This is the structural middle of a mower's drive wheel: it joins a metal hub to a rubber tyre and holds a decorative cap. Depths are in mm from the tyre's outer face.

- Hub: Ø22 barrel at 14–25, with twelve lobes to Ø31 at 17–22.5
- Tyre: 44 wide, free bore Ø174.2, twelve 6 mm slots from 9 inward; front lip Ø167.2 inside, 3.5 thick; hooks that catch behind an edge at 42
- Cap: edge Ø160.8, snap bead Ø162 at 3–4; dished to 19.2; three windows, 120° apart
- Drive housing behind: Ø35 from 25.5 inward, Ø51 from 45.5
- A red ring must show between black tyre and black cap; no paint
- 5.9 N m peak; 30 N sideways at the tread
- Outdoors, 40,000 a year

Red polypropylene gives the visible ring its colour and is tough enough for kerbs. The body is moulded straight round the hub, which saves a joint. Twelve lobes offer 12 x 4.5 x 5.5 = 297 mm² at a 13.3 mm radius, so 5.9 N m presses the plastic with only 1.5 MPa.

A 3 mm web carries the rim. Side load bends it, so six ribs 11 mm deep run outward behind it from a ring of 44 mm. That ring clears the drive housing.

The rim is 178 mm across, which stretches the tyre by 2 %. Twelve low keys drive it: 5.9 / 0.089 = 66 N in all, under 6 N a key. The rim ends square at 42 mm for the tyre's hooks.

At the front, the ring from 161 to 167 mm stays in view. A groove 0.6 mm deep inside it takes the cap's bead. Its front face slopes at 45°, from 3 mm out to 2.4 mm: a face square to the draw wouldn't strip off the mould, and the lip before it would shear. The bead still reaches 0.5 mm behind that lip. In the mould, the steel round the outside of the ring and the steel behind the web draw first, so that the ring can spread by 0.6 mm, under 1 %, when the front core pulls out. The web has three windows in line with the cap's.

CAD program (build123d, mm):

```python
"""Wheel body. Boss, web and rim in one, moulded round the hub; its outer edge is the red ring between tyre and cap."""

import math
from build123d import *

WALL = 3
DRAFT = 1.5
RIM_R = 89
RING_IN, RING_OUT = 80.5, 83.5
TYRE_KEYS = 12
RIM_END = -42
WEB_Z, HUB_FACE = -22, -14
DISH_R = 68
SPOKES = 3
WINDOW = [(24, 0, 0), (57.5, 8.5, 7), (61, 36, 0), (80, 36, 0)]
HUB_D = 22
HUB_LOBES, HUB_LOBE_R, HUB_LOBE_Z, HUB_BOSS_R = 12, 15.5, (-22.5, -17), 18
WEB_RING_D, WEB_RIB_H, WEB_RIB_ANGLES = 44, 11, (38, 82)  # stiffeners behind the web
BEAD_Z = -3  # the cap's snap
SHOULDER_Z = WEB_Z - WALL


def whole(half):
    """A closed outline, anticlockwise, from the points of one side."""
    return [(p[0], -p[1], *p[2:]) for p in half] + [p for p in half[::-1] if p[1]]


def polar(r, degrees, x=0, y=0):
    return x + r * math.cos(math.radians(degrees)), y + r * math.sin(math.radians(degrees))


def lean(height, degrees=DRAFT):
    """What a drafted wall moves over its height."""
    return height * math.tan(math.radians(degrees))


def moved_in(points, inset):
    """The corners of an anticlockwise polygon, each with its two directions, after its sides have moved inward."""
    flat = [Vector(p[0], p[1]) for p in points]
    for before, here, after in zip(flat[-1:] + flat, flat, flat[1:] + flat[:1]):
        a, b = (here - before).normalized(), (after - here).normalized()
        yield here + Vector(-a.Y - b.Y, a.X + b.X) * (inset / (1 + a.dot(b))), a, b


def outline(points, z=0, inset=0):
    """A level sketch: an anticlockwise polygon of (x, y) or (x, y, corner radius), moved inward by inset."""
    corners = []
    for p, (at, a, b) in zip(points, moved_in(points, inset)):
        at, turn = at + Vector(0, 0, z), math.atan2(a.cross(b).Z, a.dot(b))
        r = max(p[2] - math.copysign(1, turn) * inset, 0.5) if len(p) > 2 and p[2] else 0
        reach = r * math.tan(abs(turn) / 2)
        corners.append((at - a * reach, at + (b - a).normalized() * (r / math.cos(turn / 2) - r), at + b * reach) if r else (at,))
    edges = []
    for corner, following in zip(corners, corners[1:] + corners[:1]):
        edges += [Edge.make_three_point_arc(*corner)] if len(corner) == 3 else []
        edges.append(Edge.make_line(corner[-1], following[0]))
    return Face(Wire(edges))


def oblong(x, y, length, width, r=0):
    return [(x + i * length / 2, y + j * width / 2, r) for i, j in ((-1, -1), (1, -1), (1, 1), (-1, 1))]


def stacked(points, *levels):
    """A solid through one outline at several (z, inset)."""
    return Solid.make_loft([outline(points, z, inset).outer_wire() for z, inset in levels], ruled=True)


def tapered(points, root, tip, draft=1, inset=0):
    """A drafted block that has its outline at the tip, and widens toward the root."""
    return stacked(points, (root, inset - lean(abs(tip - root), draft)), (tip, inset))


def peg(x, y, root, tip, d, draft=0.75):
    """A drafted boss or core pin: d across at the tip."""
    plane, length = Plane((x, y, root), z_dir=(0, 0, tip - root)), abs(tip - root)
    return Solid.make_cone(d / 2 + lean(length, draft), d / 2, length, plane) if draft else Solid.make_cylinder(d / 2, length, plane)


def rib(a, b, root, tip, t=1.6):
    """A drafted rib from a to b, t thick at its tip."""
    n = Vector(a[1] - b[1], b[0] - a[0]).normalized() * (t / 2)
    return tapered([(a[0] - n.X, a[1] - n.Y), (b[0] - n.X, b[1] - n.Y), (b[0] + n.X, b[1] + n.Y), (a[0] + n.X, a[1] + n.Y)], root, tip, 0.6)


def profile(points, y=0):
    """An upright sketch through (x or radius, z)."""
    return Face(Wire.make_polygon([(x, y, z) for x, z in points]))


def turned(points, x=0, y=0):
    """A body of revolution about an upright axis."""
    return Solid.revolve(profile(points), 360, Axis.Z).moved(Location((x, y, 0)))


def window_plan():
    """The outline of one window in the web, before it is trimmed."""
    return whole(WINDOW)


def tyre_key(end=RIM_END):
    """One of the ribs across the rim that drive the tyre."""
    return tapered(oblong(RIM_R - 0.6, 0, 3, 6, 0.8), end, -9, 0.6)


def hub_blank():
    """The outside of the wheel's hub: a barrel with a ring of lobes, drafted both ways from their middle."""
    (low, high), r = HUB_LOBE_Z, HUB_D / 2
    middle, pitch = (low + high) / 2, 360 / HUB_LOBES
    lobes = [(*polar(reach, pitch * (k + share)), 0.8) for k in range(HUB_LOBES) for reach, share in ((r + 1, -0.3), (HUB_LOBE_R, -0.21), (HUB_LOBE_R, 0.21), (r + 1, 0.3))]
    barrel = turned([(0, SHOULDER_Z), (r, SHOULDER_Z), (r + 0.2, middle), (r, HUB_FACE), (0, HUB_FACE)])
    return barrel.fuse(stacked(lobes, (low, 0.1), (middle, 0), (high, 0.1)))


back, face = WEB_Z - WALL, HUB_FACE - 0.8
boss = [(0, back), (0, face), (HUB_BOSS_R - 1.2, face), (HUB_BOSS_R - 0.2, face - 1), (HUB_BOSS_R, WEB_Z), (72, WEB_Z)]
groove = [(RING_IN, -7), (RING_IN + 0.6, BEAD_Z - 1.5), (RING_IN + 0.6, BEAD_Z), (RING_IN, BEAD_Z + 0.6), (RING_IN + 0.05, 0)]  # its front slopes at 45 degrees, so that it strips off the mould
rim = [(RING_OUT - 0.1, 0), (RING_OUT, -3.5), (RIM_R - 0.4, -3.5), (RIM_R, RIM_END), (RIM_R - 2.4, RIM_END), (RIM_R - 3.2, -6.5)]
inside = [(RING_OUT + 0.3, -6.5), (RING_OUT - 0.3, -8), (73.6, back)]
window = stacked(window_plan(), (back - 1, 1.8), (WEB_Z + 1, 1.5)) & peg(0, 0, WEB_Z + 2, back - 2, 2 * (DISH_R - 4), 2)
with BuildPart() as wheel:
    revolve(profile(boss + groove + rim + inside), Axis.Z)
    with PolarLocations(0, TYRE_KEYS):
        add(tyre_key())
    with PolarLocations(0, SPOKES):
        add([rib(polar(WEB_RING_D / 2, a), polar(72, a), back + 1, back - WEB_RIB_H) for a in WEB_RIB_ANGLES])
    add(peg(0, 0, back + 1, back - WEB_RIB_H - 0.5, WEB_RING_D + 2) - peg(0, 0, back - WEB_RIB_H - 1, back + 2, WEB_RING_D - 2))
    with PolarLocations(0, SPOKES):
        add(window, mode=Mode.SUBTRACT)
    add(hub_blank(), mode=Mode.SUBTRACT)

result = wheel.part
```
